- Piston rod of a cylinder that tilts a demolition tool; 50 mm bore, 280 mm stroke, 12 a year.
- Pushes 41 kN and pulls 26 kN; 1.3 times that at peak.
- Slides in an iron gland of 30 mm bore with a rubber seal and wiper. Grit and water settle on it.
- The piston is threaded M20 × 2 and must seat square on the rod, 369.2 mm from the centre of the eye's pin. Up to 26 mm of rod may enter it.
- At the other end a steel eye is welded on. Its flat, 34 × 44 mm, lies 27 mm from the pin's centre.
- With the cylinder fully in, the gland's outer face is 3.9 mm from that flat, and the wiper's groove begins 7.1 mm from it.
- Longest distance between the cylinder's pivots: 407 mm.

The gland sets the diameter, 29.9 mm for a sliding fit. Buckling is no concern: a 30 mm rod of the full 407 mm would hold π² × 210,000 × 39,800 / 407² = 498 kN, against 54 kN.

The rod is turned from S355 bar and hard chromed, since the surface must resist grit and the end must weld.

From the piston's seat to the eye's flat it measures 369.2 − 27 = 342.2 mm. The piston screws onto a 26 mm stud. An undercut 17 mm across and 5 mm wide lets the thread run out and the piston sit flat. It is the weakest section, with 34,000 / 227 = 150 MPa at peak pull.

The eye's end is coned over its last 5 mm, which makes a deep groove for the weld. A cone of 8 mm would be too long: with the cylinder fully in, the weld would run 8 − 3.9 = 4.1 mm into the gland and 0.9 mm under the wiper. At 5 mm it ends 7.1 − 5 = 2.1 mm short of the wiper's groove. It still enters the gland by 5 − 3.9 = 1.1 mm, so the weld is turned flush with the rod, to 29.9 mm. Its ring of 391 mm² bears the peak pull with 34,000 / 391 = 87 MPa. A short taper by the shoulder leads the rod through its seals.

The model, in CadQuery:

```python
"""Tilt rod. z = 0 is the piston's seat; the stud points down, and the eye's pin is at z = 369.2."""

import math
import cadquery as cq

LEAD_IN = 1


class Size:
    def __init__(self, bore, rod, outer, pin, stud, cord, piston, nose, land, thread, flange, cap, valve):
        self.bore, self.rod, self.outer, self.pin, self.stud, self.cord = bore, rod, outer, pin, stud, cord
        self.piston, self.nose, self.land, self.thread = piston, nose, land, thread
        self.flange, self.cap, self.valve = flange, cap, valve


TINY = Size(50, 30, 62, 30, 20, 3, 26, 18, 12, 18, 10, 18, "small")
EYES = {70: (70, 66, 55, 74), 60: (70, 58, 48, 66), 50: (70, 52, 43, 60), 40: (56, 42, 35, 48), 30: (44, 32, 27, 36)}  # by pin: width, radius, pin to its flat, pin to the barrel
CAP_SPIGOT = 8
SLIDE_PLAY = 0.1
WELD_CONE = 5  # ends short of the wiper with the cylinder fully in; the weld is turned flush with the rod
ROD_PINS = {"Lift": 60, "Elbow": 70, "Tool": 60}
TILT_SPAN = (-40, 40)
TILT_TRUNNION = (220, 152)
TILT_EYE = (195, -130)


def polar(point, radius, angle):
    return (point[0] + radius * math.cos(math.radians(angle)), point[1] + radius * math.sin(math.radians(angle)))


def shifted(origin, angle, point):
    """A point of a link that lies at origin, turned by angle."""
    return polar(polar(origin, point[0], angle), point[1], angle + 90)


class Ram:
    """Lengths are between the pins. nose_at: how far the gland stands ahead of the trunnions, if it has them."""

    def __init__(self, name, size, shortest, longest, nose_at=None):
        self.name, self.size, self.shortest, self.longest, self.nose_at = name, size, shortest, longest, nose_at

    @property
    def stroke(self):
        return round(self.longest - self.shortest, 1)

    @property
    def rod_pin(self):
        return ROD_PINS.get(self.name, self.size.pin)

    @property
    def tube(self):
        s = self.size
        return CAP_SPIGOT + 2 * s.nose + s.piston + self.stroke + s.land + s.thread

    @property
    def start(self):
        """From the base pin, or from the trunnions if it has them, to the tube."""
        s = self.size
        return self.nose_at - s.flange - self.tube if self.nose_at else EYES[s.pin][3] + s.cap - CAP_SPIGOT

    @property
    def rod(self):
        """From the piston's face to the eye's foot."""
        s = self.size
        return round(self.shortest - EYES[self.rod_pin][2] - self.start - CAP_SPIGOT - s.nose - s.piston, 1)


def lengths(base, end, span):
    return sorted(round(math.dist(base, end(angle)), 1) for angle in span)


TILT_RAM = Ram("Tilt", TINY, *lengths(TILT_TRUNNION, lambda angle: shifted((0, 0), angle, TILT_EYE), TILT_SPAN), 96)
ram = TILT_RAM

s = ram.size
r, stud = (s.rod - SLIDE_PLAY) / 2, s.stud / 2
result = (
    cq.Workplane("XZ")
    .polyline([
        (0, -s.piston),
        (stud - 1.5, -s.piston),
        (stud, 1.5 - s.piston),
        (stud, -5),
        (stud - 1.5, -5),
        (stud - 1.5, 0),
        (r - LEAD_IN, 0),
        (r, 3),
        (r, ram.rod - WELD_CONE),
        (r - WELD_CONE, ram.rod),
        (0, ram.rod),
    ])
    .close()
    .revolve(360, (0, 0), (0, 1))
)
```
